- Drives a robot gearbox from a servo motor. Datum: the front face of the steel adapter that carries it, measured forward.
- Gearbox: three wheels spaced round the pinion, module 1, 20 degrees. It must have 26 teeth with a profile shift of +0.6, from 0 to 17 mm. A 9 mm pilot ends at 26.5 mm.
- Adapter: straight bore of 24.02 mm, open for 21 mm behind the datum, where the motor's shaft end stands. Outside, the adapter is 36.5 mm across at the datum and 43.5 from 8.5 mm behind it.
- Torque 84 Nm, reversing, up to 5,000 rpm, in oil. The fit should carry about three times that.
- 2,000 a year.

At the 13 mm pitch radius 84 Nm makes 6.5 kN, or about 2.2 kN on each of three wheels. Over 17 mm of width that is 127 MPa, and some 250 MPa at the tooth root with a form factor of 2. With the rolling contact on top, I choose 16MnCr5, hobbed and case-hardened.

The shift brings the teeth to 29.2 mm over the tips and 24.7 mm at the root. The shank is 24.07 mm, just below the root, so the hob runs clear over it. At the other end it runs out over the 9 mm pilot.

In the 24.02 mm bore the shank has 0.05 mm of interference. That gives about 140 MPa of pressure, and over 21 mm with friction of 0.15 it holds roughly 400 Nm. It is ground after hardening, since the fit depends on it. The shank is the full 21 mm long, so it butts against the shaft's end. A 1.5 mm cone fills the corner where the pilot meets the toothed body.

CAD program (FreeCAD, mm):

```python
"""Pinion."""

import math
import FreeCAD as App
import Part
from FreeCAD import Vector

LEAD_IN = 0.5
END_D = 24
END_L = 50
SLEEVE_PLAY = 0.02
ADAPTER_END_X = 71
TEETH, MODULE, SHIFT, PRESSURE_ANGLE, TEETH_L, PIN_D, TIP_X = 26, 1, 0.6, 20, 17, 9, 97.5
PINION_PRESS = 0.05  # the pinion is a piece of its own, so that the hob can run out, and is shrunk in for 250 N m at least
ADAPTER_BORE = END_D + SLEEVE_PLAY
SHANK_D, SHANK_L = ADAPTER_BORE + PINION_PRESS, ADAPTER_END_X - END_L
TIP_D = MODULE * (TEETH + 2 + 2 * SHIFT)
ROOT_D = TIP_D - 4.5 * MODULE


def polar(r, angle):
    return r * math.cos(math.radians(angle)), r * math.sin(math.radians(angle))


def chamfered(corners):
    """The points of an outline whose corners are (r, z) or (r, z, chamfer)."""
    points = []
    for k, (r, z, *size) in enumerate(corners):
        if not size:
            points.append((r, z))
            continue
        for other in (corners[k - 1], corners[(k + 1) % len(corners)]):
            share = size[0] / math.hypot(other[0] - r, other[1] - z)
            points.append((r + (other[0] - r) * share, z + (other[1] - z) * share))
    return points


def turned(corners):
    """The half section of a turned piece."""
    points = [Vector(r, 0, z) for r, z in chamfered(corners)]
    return Part.Face(Part.makePolygon(points + points[:1]))


PINION = [(0, -SHANK_L), (SHANK_D / 2, -SHANK_L, LEAD_IN), (SHANK_D / 2, 0), (TIP_D / 2, 0), (TIP_D / 2, TEETH_L, 0.8), (PIN_D / 2, TEETH_L, 1.5),
          (PIN_D / 2, TIP_X - ADAPTER_END_X, LEAD_IN), (0, TIP_X - ADAPTER_END_X)]


def tooth_gap():
    """The gap between two involute teeth, about +x."""
    pitch_r, pressure = MODULE * TEETH / 2, math.radians(PRESSURE_ANGLE)
    base_r, half_tooth = pitch_r * math.cos(pressure), (math.pi / 2 + 2 * SHIFT * math.tan(pressure)) / TEETH

    def flank(r):
        roll = math.acos(min(base_r / r, 1))
        return polar(r, math.degrees(math.pi / TEETH - half_tooth - (math.tan(pressure) - pressure) + math.tan(roll) - roll))

    def spline(points):
        curve = Part.BSplineCurve()
        curve.interpolate(points)
        return curve.toShape()

    foot = ROOT_D / 2 + 0.35 * MODULE
    upper = [Vector(*flank(foot + (TIP_D / 2 + 0.2 - foot) * k / 4), 0) for k in range(5)]
    lower = [Vector(p.x, -p.y, 0) for p in upper]
    return Part.Face(Part.Wire([
        spline(upper),
        Part.LineSegment(upper[-1], lower[-1]).toShape(),
        spline(lower),
        Part.Arc(lower[0], Vector(ROOT_D / 2, 0, 0), upper[0]).toShape(),
    ]))


axis = Vector(0, 0, 1)
gap = tooth_gap().extrude(axis * TEETH_L)
pinion = turned(PINION).revolve(Vector(0, 0, 0), axis, 360)
pinion = pinion.cut([gap.rotated(Vector(0, 0, 0), axis, k * 360 / TEETH) for k in range(TEETH)])

# the seam of the turned piece lies in a gap, and a tooth comes to +x
result = pinion.rotated(Vector(0, 0, 0), axis, 180 / TEETH)
Part.show(result)
```
